A servo's circuit board hangs above the metal floor of its case, and nothing conductive may bridge the two.
- Origin: middle of the floor, X along the case.
- Flat floor free between X −7.6 and 7.5 mm, Y ±4.4 mm.
- Soldered joints point down and stop at least 1.5 mm above the floor: at X −5.7, Y ±3.5; at X 4.0, 5.4 and 6.8, Y 3.5; at X 6.6, Y 0 and ±1.4.
- 6 V at most, no mechanical load.
- Must stay in place while the floor is fitted from below, and in a vibrating toy car.
- 50,000 a year.

At 6 V almost any film insulates, so handling and cost settle it: self-adhesive PET, 0.1 mm thick, cut on a steel-rule die. The adhesive holds it when the floor is turned over and needs no fixing features in the case.

The rectangle is 14 × 8.6 mm. It covers the centres of all the soldered ends, the farthest at X 6.8 mm, and leaves at least 0.5 mm at each end and 0.1 mm at each side of the free floor. Corners of R1 don't lift as readily as square ones. The film takes 0.1 mm of the 1.5 mm under the joints.

The part in build123d (millimetres):

```python
"""Insulating pad."""

from build123d import *

FILM_T = 0.1
PAD_L = 14.0
PAD_W = 8.6
PAD_R = 1.0
length = PAD_L
width = PAD_W
radius = PAD_R

with BuildPart() as part:
    with BuildSketch():
        RectangleRounded(length, width, radius)
    extrude(amount=FILM_T)

result = part.part
```
